The insulating pan of a 240 V load center needs its bottom section, 10,000 a year. Here the phase bars end and a bare strap joins the two neutral bars. Distances run down from the seam with the polycarbonate section above; heights count from the box's steel back.

- Section above: 208 mm wide, deck at height 6.5 to 9. Its lap reaches 27 mm under this part, at height 4 to 6.5.
- Phase bars: on the deck at height 9 to 12, 34.5 to 66.7 mm from the centre, ending 21 mm down.
- Neutral bars: 14 mm wide, ±93 from the centre, on the deck, ending 54 mm down.
- Strap: 202 x 25 x 4 mm, centred 42 mm down, underside at height 27, screw heads to 36.8. Two 4.8 mm tapping screws, 16 mm long, hold it at ±75.
- Box: shoulder screws, 6.35 mm, at ±58, 64 mm down; 0.6 mm float for heat.
- A 1 mm insulating sheet covers the back, with 12.2 mm holes round the box screws. Conduit holes start 110 mm from the centre.

Phase and neutral need 19 mm between them. Wires enter from below and must not rub on the strap.

Between the ends of the phase bars and the neutral strap there are 8.5 mm along the deck and 15 mm in height, only 17 mm through air where 19 are asked. A cross wall 29 mm high stands between them, so the way leads round it and is long enough.

A second wall runs round the strap's lower side and ends and keeps the entering wires off it. Both walls reach height 38, just above the screw heads.

The part is injection moulded in flame-retardant polycarbonate, so it welds to the section above. Its deck is 2.5 mm thick and 208 mm wide, which stays clear of the conduit holes. Ribs underneath stand on the insulating sheet and stop short of the lap from above.

Two bosses rise to the strap's underside and take the tapping screws. The bosses for the box screws stand on the steel itself, and their 7.6 mm holes leave the pan its float.

CAD program (CadQuery, mm):

```python
"""Pan foot. y runs up the box, with the seam to the section above at y = 112; z runs out from the box's steel back."""

from math import radians, tan
import cadquery as cq

ROW_0 = 112
SHEET_T = 1
BAR_T = 3
WALL = 2.5
TONGUE = SHEET_T + BAR_T
DECK = TONGUE + 2 * WALL
BAR_FROM = 91
NEUTRAL_X, NEUTRAL_W, NEUTRAL_H, NEUTRAL_FROM = 93, 14, 18, 58
NEUTRAL_TOP = DECK + NEUTRAL_H
TIE_L = 202
TIE_Z = 70
TIE_FIXINGS = [(x, TIE_Z) for x in (-75, 75)]
FIXING_L = 16
FIXING_PILOT = 3.9
FIXING_BOSS = 10.5
DRAFT, ROOT, JOINT, LAP = 0.6, 0.6, 0.2, 27
PAN_W = 208
PAN_FROM = 40
BARRIER_TOP = 38
CHANNEL = (NEUTRAL_W + WALL) / 2 + JOINT  # from a neutral bar's middle to the cross wall's end
GUARD_X = NEUTRAL_X - CHANNEL
RIBS_X = (35, 82, 102.5)
PAN_HOLE = 7.6
PAN_BOSS = 12
FOOT_SCREWS = [(x, 48) for x in (-58, 58)]


def block(x, y, w, l, start, end, draft=DRAFT):
    """A moulded wall or opening that narrows from its start to its end."""
    base = cq.Plane(origin=(x, y, start), xDir=(1, 0, 0), normal=(0, 0, end - start))
    return cq.Workplane(base).rect(w, l).extrude(abs(end - start), taper=draft)


def boss(x, y, d, start, end):
    h = abs(end - start)
    cone = cq.Solid.makeCone(
        d / 2, d / 2 - h * tan(radians(1)), h, cq.Vector(x, y, start), cq.Vector(0, 0, end - start)
    )
    return cq.Workplane(obj=cone)


def round_roots(part):
    """Fillets where the cross wall stands on the deck."""
    y = BAR_FROM - 3
    roots = cq.selectors.BoxSelector(
        (-GUARD_X - 1, y - WALL, DECK - 0.01), (GUARD_X + 1, y + WALL, DECK + 0.01)
    )
    return part.edges(roots).fillet(ROOT)


def screw_boss(part, x, y, top=DECK, d=PAN_BOSS):
    """It stands on the box's back and locates the rear insulator; its hole widens both ways from the deck's underside."""
    part = part.union(boss(x, y, d, DECK - WALL, 0))
    for end in (0, top):
        part = part.cut(boss(x, y, PAN_HOLE + 2 * abs(end - DECK + WALL) * tan(radians(1)), end, DECK - WALL))
    return part


def fixing_boss(part, x, y):
    part = part.union(boss(x, y, FIXING_BOSS, DECK, NEUTRAL_TOP))
    return part.cut(boss(x, y, FIXING_PILOT + 0.2, NEUTRAL_TOP, NEUTRAL_TOP - FIXING_L))


def under_ribs(part, start, end):
    for x in RIBS_X:
        for s in (-1, 1):
            part = part.union(block(s * x, (start + end) / 2, 2, end - start, DECK - WALL, SHEET_T))
    return part


pan = cq.Workplane("XY", origin=(0, PAN_FROM, DECK - WALL)).box(
    PAN_W, ROW_0 - JOINT / 2 - PAN_FROM, WALL, centered=(True, False, False)
)
pan = under_ribs(pan, PAN_FROM + 1, ROW_0 - LAP - 1)
pan = pan.union(block(0, BAR_FROM - 3, 2 * GUARD_X, WALL, DECK, BARRIER_TOP))  # between the phases and the tie strap
pan = round_roots(pan)
# a wall keeps the entering cables off the tie strap
x, y = (TIE_L + WALL) / 2 + JOINT, NEUTRAL_FROM - WALL
pan = pan.union(block(0, y, 2 * x + WALL, WALL, DECK, BARRIER_TOP))
for s in (-1, 1):
    pan = pan.union(block(s * x, TIE_Z, WALL, 2 * (TIE_Z - y) + WALL, DECK, BARRIER_TOP))
for at in TIE_FIXINGS:
    pan = fixing_boss(pan, *at)
for at in FOOT_SCREWS:
    pan = screw_boss(pan, *at)

result = pan
```
